A dust bin slides into a sanding robot on two flat rails, whose tops lie between 60 and 90 mm on either side of its centre line. Design its floor, 150 a year. The bin's wall is a rolled stainless cylinder, 260 mm outside and 1.5 mm thick, and it stands on the floor. A full load is about 22 kg of damp-prone plaster dust. At the back, two upright steel plates, 24 mm wide and 6 mm thick, show where the bin has to stop: their front faces are 122 mm behind the bin's axis and their inner edges 50 mm from the centre line. The operator can't see them, and the bin has to arrive straight.

A round floor alone would run 2 mm too far and touch only the plates' inner edges, because at 50 mm from the centre line its edge is only 120 mm back. So the guide and the stop are cut into the floor's own outline, and no part is added.

A tongue 99 mm wide runs in between the plates with 0.5 mm on each side. Its tip narrows to 79 mm, so it finds the gap when the bin comes in up to 10 mm off line. Behind it, two shoulders stand at 121.5 mm, half a millimetre short of the plates, and stop the bin there.

The rest is a 260 mm disc, flush with the wall for an easy edge weld. It is 1.5 mm stainless 304 like the wall, since damp plaster would rust coated steel where the rails rub. Laser cutting makes the whole outline in one pass.

CAD program (OpenSCAD, mm):

```openscad
// Bin floor. Its tongue leads in between two lugs, and its shoulders stop on them.

$fn = 360;

SKIN = 1.5;
LUG_T = 6;
BIN_D = 260;
BIN_LUG_X = -122;
BIN_LUG_Y = 62;
CORNER_R = 3;

stop = BIN_LUG_X + 0.5;
gap = BIN_LUG_Y - 12.5;
half = [
    [-100, BIN_LUG_Y + 12],
    [stop, BIN_LUG_Y + 12],
    [stop, gap],
    [stop - LUG_T, gap],
    [stop - 16, gap - 10]
];

// Rounds the outer corners; the inner ones at the shoulders stay sharp.
module tongue() {
    offset(r = CORNER_R)
        offset(delta = -CORNER_R)
            polygon(concat(
                half,
                [for (i = [len(half) - 1 : -1 : 0]) [half[i][0], -half[i][1]]]
            ));
}

linear_extrude(SKIN)
    union() {
        circle(d = BIN_D);
        tongue();
    }
```
